- End piece of a lit baton, swung by a robot close to musicians. It closes the tube and should glow with it.
- The tube is opal acrylic, 16 mm outside and 13 mm inside.
- A light rod inside stops 15 mm short of the tube's end.
- It must not come off in the swing, and must not hurt anyone it touches.
- Keep it light: it sits some 400 mm from the gripper.
- 1,000 a year, for indoor use.

A person may be touched by this end, so it has no sharp edge. The 16 mm head is 8 mm long, and its front edge is rounded with a 6 mm radius, which leaves only a 4 mm flat in the middle.

Behind the head a plug, 12.9 mm thick, goes 10 mm into the tube. The 0.05 mm gap all round takes adhesive, and the length gives about 400 mm² of bond for a part that weighs 3 to 4 g. The light rod ends 15 mm inside, so 5 mm remain between rod and plug.

I use opal acrylic like the tube's: it bonds to it and passes the light, so the end glows too. The piece is round throughout and is turned from rod, with no mould to pay for.

CAD program (OpenSCAD, mm):

```openscad
// Baton tip.

$fn = 96;

EDGE = 0.3;  // chamfer on turned corners
BATON_D = 16;
BATON_WALL = 1.5;
BATON_PLUG = 10;
BATON_PLUG_R = BATON_D / 2 - BATON_WALL - 0.05;
TIP_R = 6;
TIP_L = 8;

// The round head, its top edge rounded by TIP_R.
module head() {
    rotate_extrude()
        polygon(concat(
            [[0, 0], [BATON_D / 2, 0]],
            [for (i = [0 : $fn / 4])
                let (a = i * 360 / $fn)
                [BATON_D / 2 - TIP_R + TIP_R * cos(a), TIP_L - TIP_R + TIP_R * sin(a)]],
            [[0, TIP_L]]
        ));
}

// The plug that goes into the tube, chamfered as a lead-in. It reaches 1 into the head.
module plug() {
    rotate_extrude()
        polygon([
            [0, -BATON_PLUG],
            [BATON_PLUG_R - EDGE, -BATON_PLUG],
            [BATON_PLUG_R, -BATON_PLUG + EDGE],
            [BATON_PLUG_R, 1],
            [0, 1]
        ]);
}

union() {
    head();
    plug();
}
```
